Each arm of a crop drone ends in a signal lamp, which also closes the open end of the arm. Design the body that holds the lamp.

Datum: the end face of the arm's motor mount, z outward.

- The mount is a tube, 56 mm outside and 50.1 mm inside, free for 46 mm behind the face. A slit 2 mm wide runs along its whole underside. It has a 3.4 mm hole in each side, 6 mm behind the face, for ST2.9 screws.
- The lamp board is 40 mm across and 1.6 mm thick, with two holes at ±14 mm for ST3.5 × 13 screws.
- The lens has a spigot 45.9 mm across and 4 mm long, with a shoulder above it, and is bonded in.
- A 3 mm lead comes up the middle.
- Sun, rain, washing, vibration.
- 1,200 a year.

This volume pays for a mould, and polycarbonate takes thread-forming screws and knocks. Everything is drawn along z, so the tool simply opens and shuts. Only the two side holes lie across that pull, and they are drilled afterwards in a jig.

A plug goes 12 mm into the mount and tapers from 49.5 to 49.1 mm for draft. Outside it a 52 mm rim stands 9 mm high, with a recess 4 mm deep for the lens's spigot.

Two 7 mm posts lift the board 2 mm off the floor, which leaves room for its joints. They continue behind the floor, so the long screws have something to bite. Ribs behind the side holes lengthen those threads to about 7.5 mm, more than twice the plug's own wall. A 6 mm hole in the floor passes the lead. Left open, the 1.5 mm gap round the lead would let wash water that enters by the mount's slit reach the board. So the hole is filled round the lead with neutral-cure silicone, through the floor's full 2.5 mm, which cures before the lamp goes into the arm. It must be an alkoxy grade, because oxime grades can craze polycarbonate.

The model, in FreeCAD:

```python
"""Lamp housing."""

import math
import FreeCAD as App
import Part
from FreeCAD import Vector

PILOT = 2.8
LAMP_PILOT = 2.3  # for ST2.9
DRAFT = 1.5
TUBE_D = 50
LAMP_D = 52
LAMP_PLUG = 12
LAMP_RIM = 9
LAMP_WALL = 2.5
LAMP_SCREW = 14
LAMP_BOARD_Z = 2
Y = Vector(0, 1, 0)
Z = Vector(0, 0, 1)


def cone(point, way, d, length, draft=DRAFT):
    """A moulded boss or core pin: d at the point, narrowing along way."""
    return Part.makeCone(d / 2, d / 2 - length * math.tan(math.radians(draft)), length, Vector(*point), way)


def turned(points):
    """Revolves the (radius, z) points about Z."""
    corners = [Vector(x, 0, z) for x, z in points]
    return Part.Face(Part.makePolygon(corners + corners[:1])).revolve(Vector(0, 0, 0), Z, 360)


def rectangle(x0, x1, y0, y1, z):
    return Part.makePolygon([Vector(x0, y0, z), Vector(x1, y0, z), Vector(x1, y1, z), Vector(x0, y1, z), Vector(x0, y0, z)])


def moulded_lamp_housing():
    """Plugs the mount's outer end; z points outward from that end. The floor's hole is filled with silicone round the lead."""
    r, plug, w = LAMP_D / 2, TUBE_D / 2 - 0.25, LAMP_WALL
    body = turned([(3, -w), (plug - w - 1, -w), (plug - w - 0.8, -LAMP_PLUG), (plug - 0.2, -LAMP_PLUG), (plug, 0), (r, 0), (r - 0.2, LAMP_RIM), (r - 3, LAMP_RIM),
                   (r - 3.06, LAMP_RIM - 4), (r - 4, LAMP_RIM - 4), (r - 4.1, 0), (3, 0)])
    added, pilots = [], []
    for x in (-LAMP_SCREW, LAMP_SCREW):
        added.append(cone((x, 0, 0), Z, 7, LAMP_BOARD_Z))
        added.append(cone((x, 0, -w), -Z, 7, LAMP_PLUG - w))
        pilots.append(cone((x, 0, LAMP_BOARD_Z), -Z, PILOT + 0.1, LAMP_BOARD_Z + LAMP_PLUG - 2, 0.55))

    z0, z1 = -w, 0.5 - LAMP_PLUG
    t = (z0 - z1) * math.tan(math.radians(1))
    for side in (-1, 1):  # ribs for the side screws
        y0, y1 = sorted((side * 17, side * (plug - 2)))
        added.append(Part.makeLoft([rectangle(-3, 3, y0, y1, z0), rectangle(-3 + t, 3 - t, y0 + t, y1 - t, z1)], True, True))
    return body.multiFuse(added).removeSplitter().cut(pilots)


housing = moulded_lamp_housing()
housing = housing.cut(Part.makeCylinder(LAMP_PILOT / 2, LAMP_D, Vector(0, -LAMP_D / 2, -LAMP_PLUG / 2), Y))

result = housing.removeSplitter()
Part.show(result)
```
